A display fan has a drum-shaped motor housing that hangs by its back from a bracket. The part wanted closes the drum, carries the fan and lets its cable in.

Datum: the housing's rear face and its axis; "inside" is toward the motor.
- Housing: 108 mm outside, 92 mm bore, with four M3 threads, 6 mm deep, on a 98 mm circle at 45° to the vertical.
- Bracket: a flat aluminium wall 80 mm wide, 60 mm high and 3 mm thick, its middle on the axis, with four 4.5 mm holes at ±28 mm across and ±18 mm up, and a 22 mm hole in the middle.
- Cable gland: M12 x 1.5, 8 mm of thread, 15 mm hexagon, on the axis.
- Leads lie inside from 2.3 mm on, at least 29 mm to either side of the axis and within 5 mm of its height.
- The fan weighs 1.7 kg, its centre about 60 mm inside the datum. The motor reacts with up to 0.53 N m.
- The fan must come off the bracket without being opened.
- 300 a year, indoors.

Three hundred round covers a year don't pay for a casting die, so I turn them from 6061 bar, drill and tap on the mill, and anodise with the threads plugged.

The flange is 108 mm across and 4 mm thick, in line with the drum. Inside it a spigot of 91.92 mm enters the 92 mm bore and centres the cover, so the screws don't have to. The spigot is 2 mm long and stays 0.3 mm short of the leads.

It also makes the middle 6 mm thick, where the threads are. Four M4 threads match the bracket, and the M12 x 1.5 thread for the gland is on the axis. The bracket's screws thus come from outside, and the fan comes off closed. Its weight acts 60 + 4 = 64 mm from the bracket and gives 1.7 x 9.81 x 0.064 = 1.07 N m; over screws 36 mm apart that is 30 N, shared by two.

Four 3.4 mm holes on the 98 mm circle hold the cover to the drum. The heads of their M3 cap screws, 5.5 mm across, sit 34.6 mm above and below the axis, so they clear the bracket's edge by 1.9 mm.

CAD program (CadQuery, mm):

```python
"""Rear cover."""

import cadquery as cq

CLEAR = {3: 3.4, 4: 4.5, 5: 5.5, 6: 6.6, 8: 9}  # ISO 273, medium
EDGE = 0.5  # lead-in and edge chamfer of turned pieces
PLAY = 0.04  # between spigot and bore, on the radius
BRACKET_SCREWS = (56, 36)
DRUM_D = 108
DRUM_BORE = 92
RIM_CIRCLE = 98
SPIGOT_L = 2
REAR_COVER_T = 4
GLAND_D = 12

spigot = (
    cq.Workplane("XY")
    .circle(DRUM_BORE / 2 - PLAY)
    .extrude(SPIGOT_L)
    .faces(">Z")
    .edges()
    .chamfer(EDGE)
)

cover = (
    cq.Workplane("XY")
    .circle(DRUM_D / 2)
    .extrude(-REAR_COVER_T)
    .edges("%CIRCLE")
    .chamfer(EDGE)
    .union(spigot)
    .faces(">Z")
    .workplane(origin=(0, 0, 0))
    .hole(GLAND_D)
    .polarArray(RIM_CIRCLE / 2, 45, 360, 4)
    .hole(CLEAR[3])
    .rarray(*BRACKET_SCREWS, 2, 2)
    .hole(4)
)

result = cover
```
